- The grip of a bench scribing tool. One hand pulls the carriage along with it, and turns it a quarter turn to lift the cutter. Its direction must show which state the tool is in.
- Datum: centre of the flat seat on a steel hub, 25.5 mm across.
- From the seat rises a 10 mm nose, 7 mm tall, with a 0.5 mm fillet round its foot, then a 9 mm washer and a clip up to 8.4 mm. A 4 mm spindle ends at 9.9 mm. Washer, clip and spindle can rise 3 mm more and must touch nothing.
- The hub has two 3.4 mm holes, 8.7 mm to each side of centre, square to the grip. M3 screws from below reach 4 mm above the seat.
- Turning needs 640 Nmm; the hand should give no more than 20 N.
- Room: 44 mm above the seat, 80 mm from the axis.
- Dry hands, alcohol wipes, 10 to 40 °C.
- 300 a year, with little money for tooling.

A curved grip with a stepped pocket would be slow to mill, and a mould does not pay at 300 a year. It is therefore printed in PA12 powder, which needs no tool and lets the neck sweep freely.

The grip reaches 67 mm to one side and lies flat, so it points like a lever and tops out near 28.5 mm. Held 50 mm from the axis, it needs 640 / 50 = 13 N.

A 25 mm boss stands on the hub. From there the body rises and narrows in one smooth sweep to a bar about 14 mm wide and 8.5 mm high, with rounded corners. Its underside is some 20 mm above the seat, which leaves room for fingers.

The pocket is 10.4 mm across to a depth of 12.1 mm, then 5 mm across to 13.6 mm. That clears clip and spindle by 0.7 mm at their highest. Powder printing is only true to about 0.3 mm, so with a gap of 0.2 mm a shallow pocket would touch them by 0.1 mm; with 0.7 mm, at least 0.4 mm stays free.

Printed threads would wear, so two 4 mm holes, 5 mm deep, take heat-set M3 inserts.

The part in CadQuery (millimetres):

```python
"""Handle."""

import cadquery as cq

BREAK = 0.3  # broken edges
PLATE_TOP = 72.5
HEIGHT = 0.35
TRIM = 0.5
COLLAR_T = 1.5
HEIGHT_DIAL_L = 12.5
SHIM_T = 0.5
WASHER_T = 0.8
CUTTER_L = 26
LOWER_HUB_T = 5.5
HUB_GAP = 0.2
UPPER_HUB_T = 8
NOSE_D = 10
NOSE_H = 7
NOSE_ROOT = 0.5
GRIP_HOLES = [(0, side * 8.7) for side in (-1, 1)]
BOSS_D, BOSS_H = 25, 4
INSERT_D = 4
INSERT_HOLE = 5
POCKET_D, POCKET_TIP_D, FLOAT = NOSE_D + 0.4, 5, 3.7  # the spindle rises 3 without meeting the handle, even in a pocket printed 0.3 shallow
HANDLE_ROWS = [
    ((-12, BOSS_H), (12, BOSS_H), 24, 11.8),
    ((-12.5, 9), (9, 11.5), 22, 10.5),
    ((-16, 14), (0, 19.5), 17.5, 8),
    ((-21.5, 17.5), (-12, 25.5), 15, 5.5),
    ((-30, 19.5), (-27, 28), 14.5, 4),
    ((-42, 20), (-42, 28.5), 14, 3.5),
    ((-54, 20), (-55, 28), 13.5, 3.5),
    ((-61, 18.5), (-62, 27.5), 13, 3.5),
    ((-65, 19), (-66, 27), 12.5, 3),
    ((-66.5, 20.5), (-67, 25.5), 10.5, 2),
]
HOLDER_Z = HEIGHT + CUTTER_L
HEIGHT_DIAL_Z = PLATE_TOP + COLLAR_T + TRIM + HEIGHT
LOWER_HUB_Z = HEIGHT_DIAL_Z + HEIGHT_DIAL_L + SHIM_T
UPPER_HUB_Z = LOWER_HUB_Z + LOWER_HUB_T + HUB_GAP
HANDLE_Z = UPPER_HUB_Z + UPPER_HUB_T
E_CLIP_Z = HANDLE_Z + NOSE_H + WASHER_T
E_CLIP_T = 0.6
E_GROOVE_TOP = E_CLIP_Z + E_CLIP_T - HOLDER_Z
SPINDLE_L = E_GROOVE_TOP + 1.5

sections = []
for (x0, z0), (x1, z1), width, corner in HANDLE_ROWS:
    inner, outer = cq.Vector(x0, 0, z0), cq.Vector(x1, 0, z1)
    across = outer - inner
    plane = cq.Plane((inner + outer) * 0.5, across, across.cross(cq.Vector(0, 1, 0)))
    section = cq.Workplane(plane).rect(across.Length, width).val()
    sections.append(section.fillet2D(corner, section.Vertices()))
grip = cq.Workplane(obj=cq.Solid.makeLoft(sections))

handle = (
    cq.Workplane("XY")
    .circle(BOSS_D / 2)
    .extrude(BOSS_H)
    .edges(">Z")
    .fillet(BREAK)
    .union(grip)
    .cut(cq.Workplane("XY").pushPoints(GRIP_HOLES).circle(INSERT_D / 2).extrude(INSERT_HOLE))
)
for d, top in ((POCKET_D, E_GROOVE_TOP), (POCKET_TIP_D, SPINDLE_L)):
    handle = handle.cut(cq.Workplane("XY").circle(d / 2).extrude(HOLDER_Z + top + FLOAT - HANDLE_Z))

# the pocket's mouth, between the insert holes and the boss in radius
handle = handle.faces("<Z").edges(cq.selectors.RadiusNthSelector(1)).chamfer(NOSE_ROOT)

result = handle
```
